- First link of a robot's arm: it joins a pitch servo inside the torso to a roll servo outside. 300 a year.
- Datum: middle of the pitch servo, on its sideways axis; x outward, z up, mm.
- Pitch servo: discs of 20 diameter at x ±18.7, each with four M3 threads on a 14 circle; the outer one has a fifth in its middle. The case's nose reaches 14.9 from the axis; the tail points down.
- Roll servo: axis front to back at x 68.1, z 10; the same discs 18.7 ahead and behind, the same nose. Its tail hangs down, and swings 10 degrees inward and 120 outward.
- Torso wall: x 16.1 to 21.1. Its opening reaches 17.5 below the axis, 40.5 above and 39 to each side (31 at the top). The link swings ±90 degrees in it.
- A flat cable, 2.3 thick, crosses with it.
- Load: 2.9 N m from either servo; indoors.

To hold the pitch servo at both discs, the link has to reach through the wall and over the case. A bridge does that, with its top 26.5 mm above the axis and its underside at 15.6 mm, just clear of the nose. It is 31 mm wide: turned by 90 degrees, its edge lies 15.5 mm below the axis and clears the opening's sill by 2 mm.

I print it in PETG with the flat top on the bed, so the layers run along the bridge and its bending doesn't pull them apart. The lugs are 5 mm thick. The outer pitch lug thickens upward into a gusset toward the roll servo's yoke, and its screws are driven from outside, below that yoke.

The cable lies in a groove 3.4 mm deep, so it stays below the bridge's top where it passes the wall.

The part in CadQuery (millimetres):

```python
"""Shoulder fork. Straddles the pitch servo inside the torso, and the roll servo outside."""

import math
import cadquery as cq

SERVO_T = 32
HORN_D = 20
HORN_FACE = 18.7
BOLT_CIRCLE = 14
M3_CLEAR = 3.3
M3_HEAD_BORE = 6.1
HORN_GRIP = 3
LEAD_IN = 0.6
FACE_PLAY = 0.1
POCKET_HALF_T = SERVO_T / 2 + FACE_PLAY
SWEEP = 15.6  # the radius that a servo's nose needs
LUG_R, LUG_T = 11.5, 5
FORK = HORN_FACE + LUG_T  # the lugs lie on horn and idler; they spring by the 0.2 that a print strays
SEAT_H, SEAT_PLAY, SEAT_ARC = 0.8, 0.2, 100  # the crescent that a horn stops on
LEAD_WAY_W = 12.4
TIE_W = 2.5
TIE_T = 0.9
TIE_HALF = 3.2
TIE_BRIDGE = 1.8
TIE_DEPTH = 3.1
TIE_PLAY = 0.25
TORSO_W = 170
SHOULDER_WALL = 5
ARM_X = 132
SHOULDER_RISE = 10
SHOULDER_SERVO_X = TORSO_W / 2 - SHOULDER_WALL - POCKET_HALF_T
SHOULDER_REACH = ARM_X - SHOULDER_SERVO_X
BRIDGE_TOP, BRIDGE_HALF, YOKE_X, YOKE_R, GUSSET_TOE, ROOF_END, ROOF_T = 26.5, 15.5, 42.6, 5, 24.4, 7, 1.6
LOOM_GROOVE, LOOM_RAMP, BRIDGE_TIES = 3.4, (34, 44), (-10, 26)  # in the bridge's top, clear of the opening's sill at any pitch
UPRIGHT_R = 12


def seat(origin, nose, horn):
    """A frame with its x along nose and its z along horn: where a servo lies."""
    return cq.Plane(origin=origin, xDir=nose, normal=horn)


HORN_SPOTS = [(0, 0), (BOLT_CIRCLE / 2, 0), (0, BOLT_CIRCLE / 2), (-BOLT_CIRCLE / 2, 0), (0, -BOLT_CIRCLE / 2)]


def both_sides(*corners):
    """These corners, and their mirror images in u on the way back."""
    return [*corners, *[(-u, v) for u, v in reversed(corners)]]


def tie_slot(x, z):
    """Two slits with a tunnel between them, which a cable tie is threaded through"""
    inner, outer = TIE_HALF - 0.1, TIE_HALF + TIE_T + TIE_PLAY
    return (
        cq.Workplane("YZ", origin=(x, 0, z))
        .polyline(both_sides((outer, -TIE_DEPTH), (outer, 0), (inner, 0), (inner, -TIE_BRIDGE)))
        .close()
        .extrude(TIE_W / 2 + TIE_PLAY, both=True)
    )


def horn_seats(body, at, reach=(10, 10)):
    """In both lugs of a fork that its servo enters from the -x side of the frame at, here from below: a lead-in, the crescent that the horn stops on, and the counterbored screw holes."""
    across = cq.Plane(origin=at.origin, xDir=at.xDir, normal=at.yDir * -1)
    inner, outer = HORN_D / 2 + SEAT_PLAY, LUG_R - 0.1
    c, s = math.cos(math.radians(SEAT_ARC / 2)), math.sin(math.radians(SEAT_ARC / 2))
    for side, length in zip((1, -1), reach):
        floor = HORN_FACE + HORN_GRIP
        ramp = (
            cq.Workplane(across)
            .polyline([
                (-HORN_D / 2 - SEAT_PLAY, side * HORN_FACE),
                (-UPRIGHT_R - 0.2, side * HORN_FACE),
                (-UPRIGHT_R - 0.2, side * (HORN_FACE + LEAD_IN)),
            ])
            .close()
            .extrude(HORN_D / 2, both=True)
        )
        crescent = (
            cq.Workplane(at)
            .workplane(offset=side * (HORN_FACE - SEAT_H))
            .moveTo(outer * c, -outer * s)
            .threePointArc((outer, 0), (outer * c, outer * s))
            .lineTo(inner * c, inner * s)
            .threePointArc((inner, 0), (inner * c, -inner * s))
            .close()
            .extrude(side * (SEAT_H + 0.5))
        )
        holes = (
            cq.Workplane(at)
            .workplane(offset=side * HORN_FACE)
            .pushPoints(HORN_SPOTS)
            .circle(M3_CLEAR / 2)
            .extrude(side * HORN_GRIP)
        )
        bores = (
            cq.Workplane(at)
            .workplane(offset=side * floor)
            .pushPoints(HORN_SPOTS)
            .circle(M3_HEAD_BORE / 2)
            .extrude(side * length)
        )
        body = body.cut(ramp).union(crescent).cut(holes).cut(bores)
    return body


roll = (SHOULDER_REACH, 0, SHOULDER_RISE)

# the bridge, with the pitch servo's lugs
part = (
    cq.Workplane("YZ", origin=(-FORK, 0, 0))
    .moveTo(LUG_R, 0)
    .lineTo(LUG_R, SHOULDER_RISE)
    .lineTo(BRIDGE_HALF, SWEEP - 0.6)
    .lineTo(BRIDGE_HALF, BRIDGE_TOP)
    .lineTo(-BRIDGE_HALF, BRIDGE_TOP)
    .lineTo(-BRIDGE_HALF, SWEEP - 0.6)
    .lineTo(-LUG_R, SHOULDER_RISE)
    .lineTo(-LUG_R, 0)
    .threePointArc((0, -LUG_R), (LUG_R, 0))
    .close()
    .extrude(YOKE_X + 1 + FORK)
)
servo_gap = (
    cq.Workplane("XY", origin=(0, 0, -LUG_R))
    .box(2 * HORN_FACE, 2 * FORK, SWEEP + LUG_R, centered=(True, True, False))
    .edges("|Y and >Z")
    .fillet(2)
)
under_gusset = (
    cq.Workplane("XZ")
    .polyline([(GUSSET_TOE, -LUG_R), (YOKE_X + 1, -LUG_R), (YOKE_X + 1, SHOULDER_RISE)])
    .close()
    .extrude(FORK, both=True)
)
part = part.cut(servo_gap).cut(under_gusset)

# the yoke, with the roll servo's lugs
lug_top, roof = SHOULDER_RISE + LUG_R, SHOULDER_REACH - ROOF_END
yoke = (
    cq.Workplane("XZ")
    .polyline([
        (YOKE_X, SHOULDER_RISE),
        (SHOULDER_REACH, SHOULDER_RISE),
        (SHOULDER_REACH, lug_top),
        (roof + 1, lug_top),
        (roof, BRIDGE_TOP - 1),
        (roof - 1, BRIDGE_TOP),
        (YOKE_X, BRIDGE_TOP),
    ])
    .close()
    .extrude(FORK, both=True)
    .edges(cq.selectors.NearestToPointSelector((roof + 1, 0, lug_top)))
    .fillet(2)
    .edges("|Z")
    .edges("<X")
    .fillet(YOKE_R)
)
roof_gap = cq.Workplane("XY", origin=(roof - 1, 0, SHOULDER_RISE)).box(
    ROOF_END + 1, 2 * HORN_FACE, BRIDGE_TOP - ROOF_T - SHOULDER_RISE, centered=(False, True, False)
)
yoke = (
    yoke.union(cq.Workplane("XZ", origin=roll).circle(LUG_R).extrude(FORK, both=True))
    .cut(cq.Workplane("XZ", origin=roll).circle(SWEEP).extrude(HORN_FACE, both=True))
    .cut(roof_gap)
)
part = part.union(yoke)

# the loom's groove
floor, (ramp, ramp_end) = BRIDGE_TOP - LOOM_GROOVE, LOOM_RAMP
groove = (
    cq.Workplane("XZ")
    .polyline([(-FORK, BRIDGE_TOP), (-FORK, floor - 3), (3 - FORK, floor), (ramp, floor), (ramp_end, BRIDGE_TOP)])
    .close()
    .extrude(LEAD_WAY_W / 2, both=True)
)
part = part.cut(groove)
for x in BRIDGE_TIES:
    part = part.cut(tie_slot(x, floor))

part = horn_seats(part, seat((0, 0, 0), (0, 0, 1), (1, 0, 0)), reach=(YOKE_X - HORN_FACE, 3))
part = horn_seats(part, seat(roll, (0, 0, 1), (0, -1, 0)))

result = part
```
